The boom of an engine hoist lifts the load and lets the user set the reach.

Measure along it from the hinge. A heel comes up from the hinge at 68° to the boom and is welded to its rear end, 39 mm ahead of the hinge; the heel will be cut from your section. Two lugs under the boom, centred at 288 mm, take the jack; with the boom right down, it also pushes 34 kN towards the hinge. A 57.15 mm square extension slides in from the front and is held by an 18 mm cross pin. The hook hangs 484 mm beyond that pin, and the extension runs 118 mm behind it.

Required reaches are 894, 982, 1,070 and 1,158 mm, for 1,000, 750, 500 and 250 kg. The boom should bear 1.5 times these without yielding. Damp workshops; 3,000 a year.

Subtracting 484 mm from each reach puts the pin holes at 410, 498, 586 and 674 mm from the hinge. They are 18.5 mm, through the side walls at mid-height, where bending is least.

The tonne bends the boom most at the lugs: 9,810 N x 606 mm = 5.94 kNm. Square tube, 69.85 mm with a 5.5 mm wall, sees 219 MPa there and 328 MPa at 1.5 times the load. In S355, a 5 mm wall would reach 354 MPa against a yield of 355. So the 5.5 mm wall passes with the boom level. Right down, the jack's push adds to it, and in S355 the wall at the lugs would yield locally. The boom then points 49° down, and the load bends it there with 9,810 N x cos 49° x 606 mm = 3.90 kNm. The jack's 34 kN act 73 mm below the boom's mid-height and add 2.48 kNm. With 26.6 kN of thrust left over 1,385 mm², that makes 254 MPa, and 381 MPa at 1.5 times the load: 26 MPa over the yield of S355. So the tube is S420MH, which yields at 420 MPa and leaves 39 MPa in hand. The heel, cut from the same tube, is S420MH too.

The bore is 58.85 mm, so the extension slides with 0.85 mm at each side. The boom ends 763 mm from the hinge and still holds 207 mm of the extension at full reach.

The rear end is mitred at 34°, half the heel's angle. It is sawn, jig drilled, welded and coated.

The part in CadQuery (millimetres):

```python
"""Boom, along x from the middle of its mitred rear end, which lies 39 mm ahead of the hinge and 96 mm above it."""

from math import cos, radians, tan
import cadquery as cq

INCH = 25.4
LOCK_HOLE = 18.5
TUBE_R = 6
POST = 2.75 * INCH
HEEL_ANGLE = 68
HEEL_L = 104
BOOM_END = 763
BOOM_WALL = 5.5  # tube in S420MH: S355 would yield at the lugs with the boom right down
BOOM_X = HEEL_L * cos(radians(HEEL_ANGLE))
SETTING_PITCH = 88
SETTINGS = [410 + i * SETTING_PITCH for i in range(4)]  # 1000, 750, 500 and 250 kg
BOOM_HOLES = [(x - BOOM_X, 0, LOCK_HOLE) for x in SETTINGS]
size = POST
wall = BOOM_WALL
x0 = 0
x1 = BOOM_END - BOOM_X
start = -HEEL_ANGLE / 2
holes = BOOM_HOLES

bore = (
    cq.Workplane("YZ", origin=(x0 - size, 0, 0))
    .rect(size - 2 * wall, size - 2 * wall)
    .extrude(x1 - x0 + size)
    .edges("|X")
    .fillet(TUBE_R - wall)
)
tube = (
    cq.Workplane("YZ", origin=(x0 - size, 0, 0))
    .rect(size, size)
    .extrude(x1 - x0 + size)
    .edges("|X")
    .fillet(TUBE_R)
    .cut(bore)
)

# mitre of the rear end, where the heel is welded on
slant = size * tan(radians(start))
heel = (
    cq.Workplane("XZ")
    .polyline([
        (x0 - 2 * size, -size),
        (x0 - slant, -size),
        (x0 + slant, size),
        (x0 - 2 * size, size),
    ])
    .close()
    .extrude(size, both=True)
)
tube = tube.cut(heel)

for x, z, d in holes:
    tube = tube.cut(
        cq.Workplane("XZ").center(x, z).circle(d / 2).extrude(size, both=True)
    )

result = tube
```
